When an air shower's door is shut, a rubber lip closes the gap down each side. This strip gives the lip its seat on the door frame. Depths are from the frame's outer face, x from the doorway's middle.

- The frame's upright has its inner face at x = 365 mm and is 45 mm deep. Upright and top member are tubes of that depth, with edges rounded to 3 mm.
- The shut door is 30 mm thick, flush with the outer face, with its edge at x = 362 mm.
- The seal has a flat foot 10 mm wide, glued on from x = 349 to 359 mm. It works in gaps of 3 to 6 mm; aim for 5 mm.
- Nothing may reach past the frame's depth into the chamber.
- The doorway must stay at least 600 mm clear.
- The strip stands on a sealant bed 53.2 mm above the building floor, and meets the frame's top member at 2010 mm.
- The lock's magnet stops the door, so only the lip presses here.
- Alcohol wiping.
- 800 a year.

The door's inner face is 30 mm deep and the seal wants a 5 mm gap, so the seat belongs at 35 mm. The frame ends at 45 mm, which leaves 10 mm for the strip's thickness.

Its width is 20 mm, from x = 365 to 345 mm. That carries the whole 10 mm foot of the seal, with 6 mm beside the frame and 4 mm at the free edge. The doorway keeps 2 × 345 = 690 mm, well over the 600 mm asked.

Only a rubber lip presses on it, so a tube with a 1 mm wall is enough. At 1956.8 mm long it weighs 0.84 kg, against about 3 kg for solid bar. Both ends are sawn square. The foot closes against the sealant, but the top doesn't close: the top member's rounded edge leaves a slot on the chamber side, 3 mm high at the strip's face and 0.8 mm at the inside of its wall, and dust can get into the tube. After welding, this slot must be filled with sealant over the strip's full 20 mm width.

Stainless 304 is welded straight to the stainless frame and needs no paint under alcohol.

The model, in OpenSCAD:

```openscad
// Side stop. The origin is the middle of its foot, which stands at x = 355 mm, 40 mm deep and 53.2 mm above the building floor.
// Here x runs across the doorway, y along the frame's depth and z up.

$fn = 96;

BASE_H = 50;
CEILING = 2040;
T = 1.2;
FIT_PLAY = 2;  // thickness of the sealant bed
FLOOR = BASE_H + T;
FRAME_W = 30;
JAMB_LOW = FLOOR + FIT_PLAY;  // on a bed of sealant
BEAD_T = 1;
STOP_W = 20;
STOP_D = 10;

module rounded_rectangle(w, h, r) {
    offset(r = r)
        square([w - 2 * r, h - 2 * r], center = true);
}

module tube(w, h, wall) {
    difference() {
        rounded_rectangle(w, h, 1.5 * wall);
        rounded_rectangle(w - 2 * wall, h - 2 * wall, 0.5 * wall);
    }
}

linear_extrude(height = CEILING - FRAME_W - JAMB_LOW)
    tube(STOP_W, STOP_D, BEAD_T);
```
